- Covers the top of the lidar on a street sweeper's mast, and keeps rain off its window.
- Datum: the lidar's axis; z = 0 is the lowest level at which the cap may stand in front of the lidar.
- Lidar: a cylinder 46 mm across, with a flat top at z = 24.5. The cap is glued on it and has no other support.
- The lidar looks all round from z = -35 and must see up to 20° over the level.
- Rain slanting at 45° must stay off the window's top 50 mm, below z = 0.
- Headroom: nothing over z = 60.
- Sun, frost, hosing down, twigs. White.
- 200 a year.

Rain and view pull the rim in opposite directions. A rim 100 mm from the axis, at z = 13, throws 45° rain onto the lidar only below z = -64. Seen from z = -35 it stands 25° over the level, so the lidar's 20° stays open.

The cap is a shallow dome, 3.5 mm thick, with its top at z = 28. Rain runs off it, and the lidar's flat top meets the flat underside for the glue. A low ring inside, 46.3 mm across, centres it. A collar 92 mm across hangs down to z = 0 and hides the lidar's upper end.

ASA stands sun and frost, and coloured right through it needs no paint. The shape pulls straight out of a simple two-part mould. Both rings are 2.4 mm thick at the root, thinner than the dome, so they leave little sink on top, and they taper toward their feet.

The part in FreeCAD (millimetres):

```python
"""Mast cap. A dome with a collar under it, and a ring that centres it on the lidar."""

import math
import FreeCAD as App
import Part
from FreeCAD import Vector


def tan(angle):
    return math.tan(math.radians(angle))


def shape_of(corners):
    """A polygon in the XZ plane; a corner (x, z, r) has a radius of its own."""
    points = [Vector(c[0], 0, c[1]) for c in corners]
    arcs = []
    ends = []  # where the outline enters and leaves each corner
    for i, c in enumerate(corners):
        p = points[i]
        if len(c) < 3:
            arcs.append(None)
            ends.append((p, p))
            continue
        r = c[2]
        back = (points[i - 1] - p).normalize()
        ahead = (points[(i + 1) % len(points)] - p).normalize()
        half = back.getAngle(ahead) / 2
        reach = r / math.tan(half)
        start, end = p + back * reach, p + ahead * reach
        middle = p + (back + ahead).normalize() * (r / math.sin(half) - r)
        arcs.append(Part.Arc(start, middle, end).toShape())
        ends.append((start, end))

    edges = []
    for i, arc in enumerate(arcs):
        if arc:
            edges.append(arc)
        edges.append(Part.LineSegment(ends[i][1], ends[(i + 1) % len(ends)][0]).toShape())
    return Part.Face(Part.Wire(edges))


def turned(profile):
    """A half section of (radius, z) corners, turned about z."""
    return shape_of(profile).revolve(Vector(0, 0, 0), Vector(0, 0, 1), 360)


DRAFT = 1.5
MAST_LIDAR = (46, 70, 28)
MAST_WALL = 3.5
CAP_R, CAP_RIM, CAP_TOP, COLLAR_R = 100, 13, 28, 46


def mast_cap_form(inset):
    rim = [(CAP_R - 3, CAP_RIM)] if inset else [(CAP_R, CAP_RIM), (CAP_R - 3.5 * tan(DRAFT), CAP_RIM + 3.5)]
    return turned([(0, CAP_RIM), *rim, (50 - inset / 8, CAP_TOP - inset, 220 - inset), (0, CAP_TOP - inset)])


under = CAP_TOP - MAST_WALL + 0.5
cap = mast_cap_form(0).cut(mast_cap_form(MAST_WALL))
for r, foot in ((COLLAR_R - 2.4, 0), (MAST_LIDAR[0] / 2 + 0.15, under - 7)):
    lean = (under - foot) * tan(DRAFT * 0.6)
    cap = cap.fuse(turned([(r, under), (r + lean, foot), (r + 2.4 - lean, foot), (r + 2.4, under)]))

result = cap.removeSplitter()
Part.show(result)
```
